Outer half of the control flap on an aircraft's right wing. Datum: the hinge axis, with x outboard from the face where the inner half is glued on.

- Turns ±25° on a fixed 6 mm carbon tube.
- The wing's edge round the hinge is a hollow of 5.5 mm radius.
- A bearing lug on the wing stands at x 0, half of it on this side: 8 mm in radius, 4.5 mm thick at the rim, widening to 10 mm at a radius of 5.6 mm.
- A winglet face crosses the axis at x 138.5, 21.7° off square.
- The trailing edge continues the wing's: 38.5 mm behind the axis and 0.8 mm below it.
- Air load 2.3 N at 25 m/s. Its 0.04 N m about the hinge passes into the inner half, which the servo drives.
- Needs little friction and little play. 100 a year.

Low weight behind the hinge helps against flutter, so this is a hollow PLA flap with 0.9 mm walls. It is filament-printed standing on its closed outboard end; the other end stays open for the print and is shut by the inner half.

The nose has a 5 mm radius, 0.5 mm clear of the wing's hollow. From it two flat faces run to a 0.9 mm trailing edge. The outboard end is cut parallel to the winglet with a 2 mm gap.

A full-length bore would rub on the tube, so it bears only near the lug and over the last 12 mm outboard. Between them the bore opens to 8 mm. Both seats are drilled to 6.2 mm after printing, because a printed bore alone is too uneven to turn freely.

The lug's recess is 0.6 mm larger than the lug all round. The material behind it is left solid, with sloped ends, so the cut does not open the hollow.

CAD program (build123d, mm):

```python
"""Right outer elevon, drawn where it sits on the aircraft: x along the span from the middle, y forward with 0 at the nose, z up from the chord plane.

The brief's x 0 on the hinge axis is at (483.3, -437.8, 0.8) here, and the axis runs outboard from it, swept back 21.7 deg.
"""

import math
from bisect import bisect
from functools import cache
from build123d import *

LINES = [
    (0, -4, 607, 42, 7.5),
    (15, 0.5, 597, 41.5, 7.4),
    (30, 12, 562, 39.8, 7),
    (40, 27, 529, 36.8, 6.4),
    (50, 47, 494, 31.8, 5.5),
    (60, 69, 464, 27.4, 4.8),
    (70, 88, 441, 24, 4.3),
    (85, 107.5, 415, 20, 3.8),
    (100, 121.5, 398, 17.3, 3.5),
    (130, 143, 378, 14.2, 3.2),
    (160, 161, 369, 12.4, 3),
    (180, 173, 367, 11.6, 2.9),
    (200, 184.5, 368.5, 11.1, 2.8),
    (232.5, 203.5, 379.5, 10.5, 2.7),
]
TIP = (612, 426, 530.5, 6.2, 1.6)  # the outer wing runs straight from the last row to this one
TRAILING = 0.9  # thickness of the trailing edge, two beads
SKIN = 0.9
FLOOR = 1  # bulkhead on the bed face of a segment, four layers
GLUE = 0.1
SNUG = 0.2  # a push fit as printed; the elevons' seats are drilled to this size, so that they turn
FAR = 800  # reaches past the whole aircraft
JOINT = LINES[-1][0]
TUBE_6 = (6, 4)
ELEVON_IN, ELEVON_OUT, ELEVON_GAP = 346.5, TIP[0], 2
ELEVON_CHORD = 38.5
ELEVON_R = 5
COVE_R = 5.5
HORN_X, HINGE_Z = 395, 0.8
HINGE_SPAR_L = 350
LUG_AT, LUG_R, LUG_TOP, LUG_BASE, LUG_GAP = 95, 8, 4.5, 10, 0.6
HORN_T = 2
HORN_TAB = 7.5
HORN_TAB_AT = 8.8
ADD, CUT, KEEP = Mode.ADD, Mode.SUBTRACT, Mode.INTERSECT
ON_BASE = (Align.CENTER, Align.CENTER, Align.MIN)
ALL = (-FAR, FAR)
SIDES = (1, -1)


def faired(rows, at):
    """The row at a place between the given rows, on a fair curve through them."""
    keys = [row[0] for row in rows]
    k = min(max(bisect(keys, at) - 1, 0), len(rows) - 2)

    def slope(i, c):
        a, b = max(i - 1, 0), min(i + 1, len(rows) - 1)
        if i in (a, b):
            return (rows[b][c] - rows[a][c]) / (keys[b] - keys[a])
        before, after = keys[i] - keys[a], keys[b] - keys[i]
        return ((rows[i][c] - rows[a][c]) / before * after + (rows[b][c] - rows[i][c]) / after * before) / (before + after)

    h = keys[k + 1] - keys[k]
    t = (at - keys[k]) / h
    return [(1 + 2 * t) * (1 - t) ** 2 * rows[k][c] + t * t * (3 - 2 * t) * rows[k + 1][c] + h * t * (1 - t) * ((1 - t) * slope(k, c) - t * slope(k + 1, c)) for c in range(1, len(rows[0]))]


def outer_row(x):
    return [a + (b - a) * (x - JOINT) / (TIP[0] - JOINT) for a, b in zip(LINES[-1], TIP)]


@cache
def row(x):
    """Leading edge, trailing edge, half thickness and camber at x."""
    if abs(x) >= JOINT:
        return outer_row(abs(x))[1:]
    return faired([(-LINES[1][0], *LINES[1][1:]), *LINES, outer_row(JOINT + 5)], abs(x))


def point(x, s, z=0):
    return Vector(x, -s, z)


def about(middle, size):
    return middle - size / 2, middle + size / 2


HINGE_SWEEP = math.degrees(math.atan((TIP[2] - LINES[-1][2]) / (TIP[0] - JOINT)))


def hinge_frame(side=1):
    s = row(HORN_X)[1] - ELEVON_CHORD / math.cos(math.radians(HINGE_SWEEP))
    return Pos(point(side * HORN_X, s, HINGE_Z)) * Rot(0, 0, -side * HINGE_SWEEP)


HINGE = hinge_frame()


def block(x, y, z, mode=ADD, frame=Location()):
    """A box between the given ranges."""
    with Locations(frame * Pos(sum(x) / 2, sum(y) / 2, sum(z) / 2)):
        Box(abs(x[1] - x[0]), abs(y[1] - y[0]), abs(z[1] - z[0]), mode=mode)


def boss(a, b, d, mode=ADD, frame=Location()):
    """A cylinder from a to b."""
    way = Vector(b) - Vector(a)
    with Locations(frame * Plane(Vector(a), z_dir=way).location):
        Cylinder(d / 2, way.length, align=ON_BASE, mode=mode)


def bore(a, b, d, frame=Location()):
    boss(a, b, d, CUT, frame)


def shape(corners, radius=0):
    """A sketch of a polygon, its corners rounded."""
    turn = sum(a[0] * b[1] - a[1] * b[0] for a, b in zip(corners, [*corners[1:], corners[0]]))
    with BuildSketch() as outline:
        Polygon(*(corners if turn > 0 else corners[::-1]), align=None)
        if radius:
            fillet(outline.vertices(), radius)
    return outline.sketch


def prism(sketch, plane, amount, mode=ADD, both=False):
    """Extrudes a sketch from a plane."""
    extrude(sketch.moved(plane.location), amount=amount, dir=plane.z_dir, both=both, mode=mode)


def hinge_lug(gap=0):
    """The bearing in the middle of the elevon, in the hinge frame."""
    top, base, foot = LUG_TOP + gap, LUG_BASE + gap, COVE_R + GLUE + gap
    with BuildPart() as lug:
        with BuildSketch():
            add(shape([(LUG_AT - base, 0), (LUG_AT - base, foot), (LUG_AT - top, LUG_R + gap), (LUG_AT + top, LUG_R + gap), (LUG_AT + base, foot), (LUG_AT + base, 0)]))
        revolve(axis=Axis.X)
    return lug.part


def elevon_section(inset=0):
    """A round nose and two flat faces that meet at the trailing edge."""
    ends = []
    for side in SIDES:
        edge = Vector(-ELEVON_CHORD, -HINGE_Z + side * TRAILING / 2)
        normal = edge.normalized().rotate(Axis.Z, -side * math.degrees(math.acos(ELEVON_R / edge.length)))
        ends.append((normal * (ELEVON_R - inset), edge + (normal * ELEVON_R - edge).normalized() * 9 * inset - normal * inset))
    with BuildSketch() as section:
        with BuildLine():
            ThreePointArc(ends[0][0], (ELEVON_R - inset, 0), ends[1][0])
            Polyline(ends[1][0], ends[1][1], ends[0][1], ends[0][0])
        make_face()
    return section.sketch


@cache
def elevon():
    """The whole right elevon; it bears on its spar at both ends and beside the lug."""
    ends = (ELEVON_IN + ELEVON_GAP * 0.75, ELEVON_OUT - ELEVON_GAP)
    x0, x1 = ((x - HORN_X) / math.cos(math.radians(HINGE_SWEEP)) for x in ends)
    seat, free = (TUBE_6[0] + SNUG) / 2, ELEVON_R - SKIN - GLUE
    with BuildPart() as room:
        prism(elevon_section(SKIN), Plane.YZ, HINGE_SPAR_L, both=True)
        block(ALL, (0.7 - ELEVON_R, FAR), ALL, CUT)
        bore((-FAR, 0, 0), (FAR, 0, 0), 2 * ELEVON_R)
        block((ends[0] + FLOOR, ends[1] - FLOOR), ALL, ALL, KEEP, HINGE.inverse())
        for x, half, depth in ((0, HORN_T / 2 + 1.3, HORN_TAB_AT + HORN_TAB / 2 + 1.3), (LUG_AT, LUG_TOP + 2, LUG_R + 2.5)):
            prism(shape([(x - half - 2 * depth, 0), (x - half, -depth), (x + half + 5 * (x > 0), -depth), (x + half + 2 * depth, 0)]), Plane.XY, ELEVON_R, CUT, both=True)
    with BuildPart() as flap:
        prism(elevon_section(), Plane.YZ, HINGE_SPAR_L, both=True)
        block(ends, ALL, ALL, KEEP, HINGE.inverse())
        add(room.part, mode=CUT)
        add(hinge_lug(LUG_GAP), mode=CUT)
        with BuildSketch():
            relief = [corner for a, b in ((x0 + 12, LUG_AT - 22), (LUG_AT + 22, x1 - 12)) for corner in ((a, seat), (a + 3, free), (b - 3, free), (b, seat))]
            add(shape([(-HINGE_SPAR_L, 0), (-HINGE_SPAR_L, seat), *relief, (HINGE_SPAR_L, seat), (HINGE_SPAR_L, 0)]))
        revolve(axis=Axis.X, mode=CUT)
        block(about(0, HORN_T + 0.2), (-HORN_TAB_AT - HORN_TAB / 2 - GLUE, -HORN_TAB_AT + HORN_TAB / 2 + GLUE), ALL, CUT)
    return flap.part.moved(HINGE)


with BuildPart() as half:
    add(elevon())
    block((LUG_AT, FAR), ALL, ALL, KEEP, HINGE)

result = half.part
```
